- Walking surface of a leg brace worn indoors without a shoe, on smooth and sometimes wet ward floors.
- Covers the flat underside of a nylon foot plate. With x toward the heel and y toward the inner side, from under the ankle, the plate's corners (x, y, radius in mm) are: (51, -47, 46.9), (51, 47, 46.9), (-58, 47, 80), (-80, 40, 40), (-197, 40, 28), (-199, -20, 45), (-170, -56, 40), (-82, -56, 30), (-54, -47, 30).
- The plate is open underneath, with pockets up to 28 long and 32 wide between ribs, a steel tang flush with the ribs, and strap ends tucked 15 in from both edges at the forefoot. The strap ends, two to a side, are 22 wide and 28 apart and lie flush with the ribs too, in recesses 16 wide that break the plate's rim for 74 on each side. Under the ankle the steel breaks the rim. All of these must be covered.
- Wearer up to 75 kg.
- It may raise the leg by 4 mm at most.
- 150 a year; the hospital replaces worn ones itself.

Grip and wear call for rubber, and the limit on height calls for a thin sheet. I take 2 mm, half of what is allowed, because every millimetre here lengthens one leg.

The part is a flat blank, grooved underneath, that follows the plate's outline edge to edge. It closes the pockets and covers the tang and the tucked strap ends without any holes of its own. The ribs and steel above it carry the wearer, so it needs no stiffness.

It is cut by laser from 2 mm soling sheet with a ready-moulded tread. At 150 a year a sole moulded to shape would need a tool, while one cut from sheet needs only a drawing. A smooth sheet would have no groove to let water out from under it, so it could slip on a wet floor. The tread on the underside (z = 0) has grooves 1 mm deep and 2 mm wide, one every 6 mm, that run straight across the foot and out to both edges. Another pattern will do if its grooves are as deep, at least 2 mm wide and run out to the edges. The outline fits the plate only one way up, so the drawing shows which face has the tread, and which way the grooves run. A sole is worn out when its grooves are gone. Glue on the ribs, the rim, the steel and the strap ends holds it. Without glue on the strap ends, a strip 74 long and 16 wide would hang loose on each side of the forefoot and could trip the wearer. Between the strap ends the sheet bridges 28, glued on three sides. The glue lets go when pulled hard from one end, and a worn sole can be peeled off and replaced. But the strap ends are only glued into their recesses, and the pull can lift them too. They must be held down while the sole comes off them, and any that has come loose must be glued back before the new sole goes on, or the forefoot strap can pull out in use.

The model, in CadQuery:

```python
"""Outsole."""

import cadquery as cq

OUTSOLE_T = 2
GROOVE_W, GROOVE_DEPTH, GROOVE_PITCH = 2, 1, 6  # the soling sheet's ready-moulded tread
HEEL_X, HEEL_R = 4, 47
FORE_Y = -8
FORE_HALF = 48
SOLE = [(HEEL_X + HEEL_R, -HEEL_R, HEEL_R - 0.1), (HEEL_X + HEEL_R, HEEL_R, HEEL_R - 0.1), (-58, HEEL_R, 80), (-80, FORE_Y + FORE_HALF, 40),
        (-197, FORE_Y + FORE_HALF, 28), (-199, -20, 45), (-170, FORE_Y - FORE_HALF, 40), (-82, FORE_Y - FORE_HALF, 30), (-54, -HEEL_R, 30)]


def outline(points, height):
    """A plate through corners (x, y, radius), counter-clockwise."""
    plate = cq.Workplane("XY").polyline([(x, y) for x, y, _ in points]).close().extrude(height)
    for x, y, radius in points:
        plate = plate.edges(cq.selectors.NearestToPointSelector((x, y, height / 2))).fillet(radius)
    return plate


sole = outline(SOLE, OUTSOLE_T)

# across the underside, out to both edges
grooves = (
    cq.Workplane("XY")
    .pushPoints([(x, 0) for x in range(-194, 47, GROOVE_PITCH)])
    .rect(GROOVE_W, 200)
    .extrude(GROOVE_DEPTH, both=True)
)

result = sole.cut(grooves)
```
